This structure inside a pipette (40,000 a year, steamed at 121 °C) carries the counter, plunger stops and tip cone. Measured from the shell's foot, it stands on the shell's floor at 11.6 mm, under a 2 mm lock pin at 29.2 mm, and takes the M13 × 1 threads of cone and keeper ring up to 26.5 mm; 17 mm wheels from 28.2 to 53.6 mm on a turning 9.4 mm sleeve; their pinions' 2 × 30 mm axle from 26.5 mm, 9.8 mm toward the pusher, whose 5 mm spring stands above it; a 10.3 × 12 mm nut that slides 21 mm down from 80 mm, unturned; a 12.2 mm spring from 81.6 mm; and an M15 × 0.75 stop-nut thread from 94 to 99 mm, pressed with 25 N. The hook cap centres at 81.5 mm, and two of its four claws pull up at 95.6 mm with 48 N. The shell's room, which widens upward, is 20.8 mm across at its floor, with flats 6.6 mm toward the pusher and 8.9 mm to the front; a 17.6 mm bore and, from 26.3 mm, a 7.4 mm slot out to the axle open it further. The window's hook, 3.8 mm wide, goes in from the front to 8.7 mm from the axis and passes as high as 27 mm.

Bearings, guides, stops and threads must stay in line through steam at 121 °C, so one moulding in stiff PPS-GF40 holds them all. Both threads form on cores that unscrew, and side slides form the openings.

Two 1.6 mm plates carry the sleeve in 9.6 mm bores. The cage between them is open at the front, so the wheels go in sideways. The axle's hole passes both plates and ends blind in a boss, which stops the axle at the top and centres the pusher's spring.

Above the cage, guides 10.44 mm apart leave the nut 0.07 mm a side: it slides but can't turn. The web at 80 mm stops it, and the web's upper face seats the spring.

The top is a cup 17.8 mm across, with at least 1.3 mm of wall behind the stop nut's thread. A bead stands out 0.6 mm from it for the claws to grip under. A register across the seam centres the cap, and a tapered key keeps it from turning.

CAD program (build123d, mm):

```python
"""Frame."""

import math
from build123d import *

DRAFT = 0.55
LEAN = math.tan(math.radians(DRAFT))
PLAY = 0.1
LEAD_IN = 0.4
GATE_POCKET = 0.5  # a flat that sinks the gate's vestige below the register's rim
SEAM_H = 81.5
GAP = 0.2
CAP_BORE_R = 11.05
CAP_FLOOR_H = 88
CLAW_SLOPE = 0.45
KEY_W = 2.3
FLOOR_H = 10
WALL = 1.6
ROOM_X = 6.6
ROOM_Y = -8.9
SPINE_R = 3.7
BARB = 0.6
TAB_H = 76.5
FIN_T = 1
FIN_X = 12.4
CONE_THREAD = 13
CALIBRATION_THREAD = 15
COUNTER_H = 28.2
WHEEL_PITCH = 7
CARRY_T = 1.2
LOCK_T = 1.1
DRUM_R = 8.5
TENTHS_DRUM_T = 7
CLICK_T = 2.1
ARBOR_D = 9.4
MODULE = 0.7
WHEEL_TEETH = 20
PINION_TEETH = 8
AXLE_HOLE = 2.06
AXLE_LENGTH = 30
AXLE_X = MODULE * (WHEEL_TEETH + PINION_TEETH) / 2
TENTHS_H = COUNTER_H + 2 * WHEEL_PITCH
CLICK_H = TENTHS_H + CARRY_T + LOCK_T + TENTHS_DRUM_T
BASE_H, BRIDGE_H, WEB_H, FRAME_TOP, CUP_R, BEAD_H = COUNTER_H - PLAY - WALL, CLICK_H + CLICK_T + PLAY, 80, 99, 8.9, 95.6
FRAME_FOOT_R = 8.4
REGISTER_H = SEAM_H + 1.5
NUT_W = 10.3
NUT_DEPTH = 12
NUT_PLAY = 0.07
STOP_H = 94
UP = (Align.CENTER, Align.CENTER, Align.MIN)


def turned(*corners):
    """A solid of revolution about z through corners (r, z) or (r, z, fillet)."""
    with BuildPart() as solid:
        with BuildSketch(Plane.XZ) as profile:
            Polygon(*[c[:2] for c in corners], align=None)
            for r, z, radius in (c for c in corners if len(c) == 3):
                fillet(profile.vertices().sort_by_distance((r, z, 0))[0], radius)
        revolve(axis=Axis.Z)
    return solid.part


def block(x0, x1, y0, y1, z0, z1):
    """A box between two corners."""
    return Solid.make_box(abs(x1 - x0), abs(y1 - y0), abs(z1 - z0), Plane((min(x0, x1), min(y0, y1), min(z0, z1))))


def bore(d, z0, z1, x=0, lean=LEAN):
    """A core or stem with draft: d across at z0, wider toward z1."""
    return Solid.make_cone(d / 2, d / 2 + lean * abs(z1 - z0), abs(z1 - z0), Plane((x, 0, z0), z_dir=(0, 0, z1 - z0)))


def mouth(d, z, way, x=0, size=LEAD_IN):
    """A lead-in at z for a bore of d that runs on up (way 1) or down (-1)."""
    return bore(d + 2 * size, z, z + way * (size + GAP), x, -1)


def eased(size, h):
    """A size of the shell's room at height h, which its core's draft widens."""
    return size + math.copysign(LEAN * (h - FLOOR_H - WALL), size)


def across(*corners):
    """A prism along x through corners (y, z)."""
    return Solid.extrude(Face(Wire.make_polygon([(-30, y, z) for y, z in corners])), (60, 0, 0))


def cage_opening():
    """Between the counter's plates, with draft to the front."""
    low, high, drop = BASE_H + WALL, BRIDGE_H, 40 * LEAN
    return across((-30, low - drop), (10, low), (30, low), (30, high), (10, high), (-30, high + drop))


def channel_opening():
    """Where the adjusting nut travels, with draft to front and back."""
    low, high, drop = BRIDGE_H + WALL, WEB_H + PLAY, 12 * LEAN
    return across((-12, low - drop), (0, low), (12, low - drop), (12, high + drop), (0, high), (-12, high + drop))


floor, guide, side = FLOOR_H + WALL, NUT_W / 2 + NUT_PLAY, ROOM_X
with BuildPart() as register:  # across the seam, it sets the cap true to the shell
    fit = CAP_BORE_R + 0.25
    add(turned((0, WEB_H), (fit + PLAY, WEB_H), (fit + PLAY, SEAM_H - 0.5), (fit, SEAM_H - 0.3), (fit - 0.03, REGISTER_H - LEAD_IN), (fit - LEAD_IN, REGISTER_H), (0, REGISTER_H + 0.3)))
    add(block(GATE_POCKET - fit, eased(ROOM_X, WEB_H) - PLAY, eased(ROOM_Y, WEB_H) + PLAY, 15, WEB_H, FRAME_TOP), mode=Mode.INTERSECT)
with BuildPart() as frame:
    add(turned((0, floor), (FRAME_FOOT_R, floor), (FRAME_FOOT_R, BASE_H), (0, BASE_H)))
    for h in (BASE_H, BRIDGE_H):  # the lock pin lies over the lower plate's lug
        with BuildSketch(Plane.XY.offset(h)):
            Circle(10.3)
            with Locations((eased(ROOM_X, h) - PLAY, eased(ROOM_Y, h) + PLAY)):
                Rectangle(25, 25, align=(Align.MAX, Align.MIN), mode=Mode.INTERSECT)
            SlotCenterPoint((AXLE_X / 2, 0), (AXLE_X, 0), 2 * SPINE_R - 0.6)
            Circle(FRAME_FOOT_R)
        extrude(amount=WALL)
    add(register.part)
    add(block(-2.3, 2.3, -10, -FRAME_FOOT_R - PLAY, BASE_H, BASE_H + WALL), mode=Mode.SUBTRACT)  # lets the window's hook in
    add([cage_opening(), channel_opening()], mode=Mode.SUBTRACT)
    add(turned((0, WEB_H), (5.9, WEB_H), (6.2, WEB_H + 0.4), (0, WEB_H + 0.4)))  # upper stop
    with BuildSketch(Plane.XY.offset(BASE_H)):  # back of the counter's cage
        Circle(10.3)
        Circle(DRUM_R + 0.4, mode=Mode.SUBTRACT)
        with Locations((4.8, 0)):
            Rectangle(20, 20, align=(Align.MAX, Align.MIN), mode=Mode.INTERSECT)
    extrude(amount=BRIDGE_H + 0.5 - BASE_H)
    with BuildSketch(Plane.XY.offset(BRIDGE_H + 0.5)):  # guides for the adjusting nut
        end = NUT_DEPTH / 2
        lean = end * LEAN
        with PolarLocations(0, 2):
            Polygon((guide, 0), (guide + lean, -end), (side - lean, -end), (side, 0), (side - lean, end), (guide + lean, end), align=None)
    extrude(amount=WEB_H - BRIDGE_H)
    add(turned((0, WEB_H + 0.4), (CUP_R, WEB_H + 0.4), (CUP_R, BEAD_H), (CUP_R + BARB, BEAD_H + CLAW_SLOPE * BARB), (CUP_R + BARB, BEAD_H + 0.7), (CUP_R - 0.1, FRAME_TOP), (0, FRAME_TOP)))
    with BuildSketch(Plane.YZ):  # tapered key for the cap
        half = KEY_W / 2 - 0.02
        Polygon((-half, SEAM_H), (half, SEAM_H), (half, CAP_FLOOR_H + WALL), (half / 2, BEAD_H - 1), (-half / 2, BEAD_H - 1), (-half, CAP_FLOOR_H + WALL), align=None)
    extrude(amount=-CUP_R - 1)
    add(block(side - GAP, FIN_X, -FIN_T / 2, FIN_T / 2, TAB_H + 0.5, SEAM_H - 0.5))  # parks the pusher's spring until the pusher is on
    add(turned((0, floor), (CONE_THREAD / 2, floor), (CONE_THREAD / 2, BASE_H), (ARBOR_D / 2 + PLAY, BASE_H),
               (ARBOR_D / 2 + PLAY, BRIDGE_H + WALL), (0, BRIDGE_H + WALL)), mode=Mode.SUBTRACT)
    add(turned((0, WEB_H), (4.9, WEB_H), (4.9, WEB_H + WALL), (6.4, WEB_H + WALL), (6.55, STOP_H), (CALIBRATION_THREAD / 2, STOP_H), (CALIBRATION_THREAD / 2, FRAME_TOP), (0, FRAME_TOP)), mode=Mode.SUBTRACT)
    add(bore(3.6, BRIDGE_H + 9, BRIDGE_H + 1, AXLE_X))  # guides the pusher's spring and shuts the loose axle in
    add(mouth(AXLE_HOLE, BASE_H, 1, AXLE_X, 0.3), mode=Mode.SUBTRACT)
    with Locations((AXLE_X, 0, BASE_H)):
        Cylinder(AXLE_HOLE / 2, AXLE_LENGTH + GAP, align=UP, mode=Mode.SUBTRACT)

result = frame.part
```
